In each of a measuring machine's three belt drives, a ball bearing 6001 (12 × 28 × 8 mm) sits flush in a bored seat in a 20 mm aluminium plate, and this part keeps it there. It bears on the outer ring only, since the inner ring turns with the shaft, and has to hold about 50 N along the shaft when a belt runs against its pulley's flange. From the plate's face, a wheel's hub 16 mm in diameter turns up to a height of 3 mm, and above that the hub is 30 mm across; the face itself is free within 60 mm of diameter. The drives run indoors and 300 caps are needed a year.

A flat ring does this. Its 24 mm bore overlaps the 28 mm outer ring by 2 mm all round and leaves 4 mm round the turning hub. At 2 mm thick it ends 1 mm below the wide part of the hub.

Three M4 button screws hold it, far more than 50 N asks for. Their heads, 7.6 mm across, rise beside the 30 mm hub, so their circle has to be wide. On 38 mm they clear it by 0.2 mm. That is tight, and centring the cap doesn't help, since the threads in the plate place the screws. A thread that is 0.2 mm out of place can use it up, so the three should be drilled in the same setting as the bearing's seat, within 0.1 mm of their true place, and the wheel turned by hand once it is on, to feel that no head rubs. An outside diameter of 48 mm leaves 2.75 mm of steel outside the holes.

The ring is cut by laser from sheet steel, tumbled to take off the burr and zinc plated. A punching tool wouldn't pay for itself on 300 a year.

CAD program (CadQuery, mm):

```python
"""Bearing cap. z = 0 is the plate's other face: the cap lies on the bearing's side, at z = 20."""

import cadquery as cq

HEAVY_SHEET = 2
PLATE = 20
CLEARANCE = {3: 3.4, 4: 4.5, 5: 5.5, 6: 6.6, 8: 9, 10: 11, 12: 13.5, 16: 17.5}
BEARING_D = 28
CAP_D = 48

cap = (
    cq.Workplane("XY", origin=(0, 0, PLATE))
    .circle(CAP_D / 2)
    .circle(BEARING_D / 2 - 2)
    .extrude(HEAVY_SHEET)
    .faces(">Z")
    .workplane(origin=(0, 0, PLATE + HEAVY_SHEET))
    .polarArray(19, 0, 360, 3)
    .hole(CLEARANCE[4])
)

result = cap
```
